Job: hold one levelling screw in a corner of a machine's plinth, a tray of 5 mm stainless 304 turned upside down.

Origin on the screw's axis at the floor, x and y toward the plinth's outer corner.

- The plinth's skirts have their inner faces at x = 38 and y = 34.5 mm.
- Two of the four corners are mirror images of the other two.
- The levelling screw is M24 × 1.5. Its thread runs from 5 to 35 mm above the floor.
- A round lock nut, Ø38 and 8 mm high, tightens down on this piece from above.
- An anchor through the hollow screw ties the plinth down, so the load comes both ways: 3 kN up or down.
- Wet floors.
- Four in each machine, 480 a year.

The simplest thing that reaches both skirts is a flat square, 70 × 70 mm, welded along two edges. In 304, like the skirts, it welds without a change of metal and stands wet floors.

Thickness follows from thread and bending. At 12 mm the M24 × 1.5 thread has eight turns. Held along one edge only, the plate would see 3,000 N × 38 mm over 70 × 12² / 6 = 1,680 mm³, or 68 MPa, but the 5 mm skirt would bend; so both edges are welded.

The hole sits off centre, 38 mm from one welded edge and 34.5 mm from the other, so mirrored corners would seem to need two versions. They don't: the thread goes right through and both faces are plain, so the same plate is turned over. The laser cuts the outline, and drilling and tapping follow. The lock nut has at least 13 mm of plate round it.

The model, in FreeCAD:

```python
"""Corner plate."""

import FreeCAD as App
import Part
from FreeCAD import Vector

PLINTH_X = 512
PLINTH_Y = 813
HEAVY_T = 5
CORNER_X = 213
CORNER_Y = 367
CORNER = 70
CORNER_T = 12
JACK_D = 24


def make_corner_plate():
    """Its thread lies on the origin, and the plinth's corner toward +x, +y; z = 0 is its underside, 8 mm above the floor."""
    x, y = PLINTH_X / 2 - HEAVY_T - CORNER_X, PLINTH_Y / 2 - HEAVY_T - CORNER_Y
    plate = Part.makeBox(CORNER, CORNER, CORNER_T, Vector(x - CORNER, y - CORNER, 0))
    hole = Part.makeCylinder(JACK_D / 2, CORNER_T + 2, Vector(0, 0, -1))  # tapped through
    return plate.cut(hole)


result = make_corner_plate()
Part.show(result)
```
